This is one half of the universal joint that lets an animatronic bust lean at the waist. Two identical pieces face each other, turned 90°. We need 6 a year.

Take the centre of the joint as datum. The yoke bolts to a flat face 30 mm away with four M4 cap screws on a 25 mm circle, at 45° to its pin axis. It swings on 4 mm hardened pins through the centre; they must slide in by hand. Between its two bearing points sits a cross block 14 mm square. Around them lies a ring with a 24.3 mm square window. The ring's coned faces end each tilt at 17° by lying on a flat of the yoke, 10 mm from the pin axis.

Loads are 1,100 N along the column and 8 N m of twist about it. Indoor use, in view, greased.

The twist governs. It reaches the yoke as a sideways couple on two lugs whose middles are 19.1 mm apart: 8 ÷ 0.0191 = 419 N each, 10 mm above the root. A lug 4.9 mm thick and 9 mm wide then sees 419 × 10 ÷ 66 = 63 MPa. The column load presses on each pin hole with 550 ÷ (4 × 4.9) = 28 MPa. Stainless 303 carries both, machines well and needs no coating on faces that touch.

The body is turned from bar, 36 mm across and 20 mm high, and the lugs are milled. They fill the space between block and ring, with 0.1 mm left inside and 0.15 mm outside. Their holes are reamed in line to 4.02 mm, so the pins slide.

The screw heads sit in 8 mm deep counterbores, so the ring can lie on the face. Those counterbores clear the lugs by 0.6 mm. A plain 10 mm bore runs through the middle.

CAD program (build123d, mm):

```python
"""Waist yoke. Its origin is the middle of the bolted face; the joint's centre lies 30 mm up the z axis, and the pins run along x."""

import math
from collections import namedtuple
from build123d import *

SINK_D = 11.4
YOKE_D, YOKE_H, YOKE_GAP, YOKE_BORE = 36, 20, 10, 10
CROSS_BLOCK = 14
LUG_W, LUG_IN, LUG_OUT = 9, CROSS_BLOCK / 2 + 0.1, 12
YOKE_PCD, YOKE_SINK, YOKE_SINK_D = 25, 8, 7.5
CROSS_PIN = (4, 16)
CROSS_FIT = 0.02
YOKE_BASE = YOKE_GAP + YOKE_H
HOOK_SINK = 8
LEAD_IN = 0.3  # the chamfer at a reamed hole
X = Vector(1, 0, 0)
Z = Vector(0, 0, 1)
PITCH = {2: 0.4, 3: 0.5, 4: 0.7, 5: 0.8, 6: 1.0}  # ISO metric coarse
CLEAR = {2.2: 2.5, 2.5: 2.8, 2.9: 3.2, 3: 3.4, 4: 4.5, 5: 5.5, 6: 6.6}
CUT = Mode.SUBTRACT
Bore = namedtuple("Bore", "at along d depth kind through", defaults=("drill", False))  # kind: drill, sink, eye, tap, ream, or lead for a second lead-in


def sin(angle):
    return math.sin(math.radians(angle))


def cos(angle):
    return math.cos(math.radians(angle))


def aim(at, z, x=None):
    """A place at a point, with its z axis and, if it matters, its x axis."""
    return Plane(origin=at, x_dir=x, z_dir=z).location


def circle_of(diameter, count, start=0):
    return [(diameter / 2 * cos(start + k * 360 / count), diameter / 2 * sin(start + k * 360 / count)) for k in range(count)]


def block(xs, ys, zs, mode=Mode.ADD):
    with Locations(Pos(*(sum(span) / 2 for span in (xs, ys, zs)))):
        Box(*(abs(b - a) for a, b in (xs, ys, zs)), mode=mode)


def rounds(points, along, d, length, mode=Mode.ADD):
    """Bosses or holes that start at the points."""
    with Locations(*[aim(p, along) for p in points]):
        Cylinder(d / 2, length, align=(Align.CENTER, Align.CENTER, Align.MIN), mode=mode)


def countersink(hole):
    """The diameter of a hole's countersink or lead-in."""
    return {"sink": SINK_D, "eye": HOOK_SINK, **dict.fromkeys(("ream", "lead"), round(hole.d + 2 * LEAD_IN, 1))}.get(hole.kind, 0)


def bore(table):
    """Drilled, countersunk, reamed and tapped holes; a blind thread is drilled three pitches deeper."""
    for hole in table:
        rounds([hole.at], hole.along, hole.d, hole.depth, CUT)
        if r := countersink(hole) / 2:
            with Locations(aim(hole.at, hole.along)):
                Cone(r, 0, r, align=(Align.CENTER, Align.CENTER, Align.MIN), mode=CUT)
        if not hole.through:
            core, depth = (hole.d - PITCH[hole.d], hole.depth + 3 * PITCH[hole.d]) if hole.kind == "tap" else (hole.d, hole.depth)
            rounds([hole.at], hole.along, core, depth, CUT)
            with Locations(aim(Vector(hole.at) + hole.along * depth, hole.along)):
                Cone(core / 2, 0, 0.3 * core, align=(Align.CENTER, Align.CENTER, Align.MIN), mode=CUT)


YOKE_HOLES = circle_of(YOKE_PCD, 4, 45)
CROSS_HOLE = CROSS_PIN[0] + CROSS_FIT
LUG_HOLES = [Bore((s * LUG_OUT, 0, YOKE_BASE), -X * s, CROSS_HOLE, LUG_OUT - LUG_IN, "ream", True) for s in (1, -1)]
YOKE_TOP = YOKE_BASE + LUG_W / 2

with BuildPart() as yoke:
    rounds([(0, 0, 0)], Z, YOKE_D, YOKE_H)
    chamfer(yoke.edges().filter_by(GeomType.CIRCLE).sort_by(Axis.Z)[0], 0.5)
    for side in (1, -1):
        block((side * LUG_IN, side * LUG_OUT), (-LUG_W / 2, LUG_W / 2), (YOKE_H, YOKE_TOP))
    rounds([(0, 0, 0)], Z, YOKE_BORE, YOKE_H, CUT)
    rounds([(*p, 0) for p in YOKE_HOLES], Z, CLEAR[4], YOKE_H, CUT)
    rounds([(*p, YOKE_H) for p in YOKE_HOLES], -Z, YOKE_SINK_D, YOKE_SINK, CUT)
    bore(LUG_HOLES)

result = yoke.part
```
